A tape track is set to width by sliding its front rail over a steel deck. Profile rails guide it; this part only limits the travel, by meeting the ends of a slot in the deck.

- The slot is 10 mm wide and 118.9 mm long, with round ends, in an 8 mm deck.
- The rail must travel 62.9 mm. At its innermost position the slot's inner end lies 3 mm outward from the rail's datum, the tape's edge.
- The rail's underside has a cross groove 9.5 mm wide and 2 mm deep. The rail ends 28 mm outward from the datum.
- An M6 clamping screw passes down through rail and slot, 19 mm from the datum. The tongue of its nut fills the lowest 3 mm of the slot, from 9 to 29 mm.
- The key must not guide the rail or bind in the slot. The rail is pushed by hand.
- Two per machine, 300 a year.

The slot's length less the travel gives the key's length: 118.9 - 62.9 = 56 mm. It therefore runs from 3 to 59 mm, well past the rail's outer face, and its ends are round like the slot's.

I make it 9.4 mm wide. That leaves 0.6 mm of play in the slot, so it can't fight the profile rails, but only 0.1 mm in the rail's groove, which keeps it square.

Of its 6 mm height, 2 mm sit in the groove and 4 mm hang in the slot. The clamping nut's tongue is then 1 mm below, and the nut can still pull up against the deck.

One M3 screw, 9 mm from the datum, holds the key to the rail. It is countersunk, because its head lies partly over the nut's tongue, where there is only that 1 mm. A 6.6 mm hole passes the clamping screw. The key is milled from S235, which stands knocks against the steel slot, and blackened.

CAD program (OpenSCAD, mm):

```openscad
// Rail key.

$fn = 96;

eps = 0.01;

CLEAR = [[3, 3.4], [6, 6.6]];
TONGUE_W = 9.4;
KEY_V = [3, 59];
KEY_H = 6;
KEY_SCREW_V = 9;
KNOB_V = 19;

module drill(d, depth) {
    translate([0, 0, -eps])
        cylinder(d = d, h = depth + 2 * eps);
}

module countersink(m, depth) {
    r = 1.12 * m;
    drill(lookup(m, CLEAR), depth);
    // 90 degree cone
    translate([0, 0, -eps])
        cylinder(r1 = r + eps, r2 = 0, h = r + eps);
}

// Runs clear in its slot, and stops the rail at the slot's ends.
module rail_key() {
    difference() {
        linear_extrude(KEY_H)
            hull()
                for (y = [KEY_V[0] + TONGUE_W / 2, KEY_V[1] - TONGUE_W / 2])
                    translate([0, -y])
                        circle(d = TONGUE_W);
        translate([0, -KNOB_V, 0])
            drill(lookup(6, CLEAR), KEY_H);
        translate([0, -KEY_SCREW_V, 0])
            countersink(3, KEY_H);
    }
}

rail_key();
```
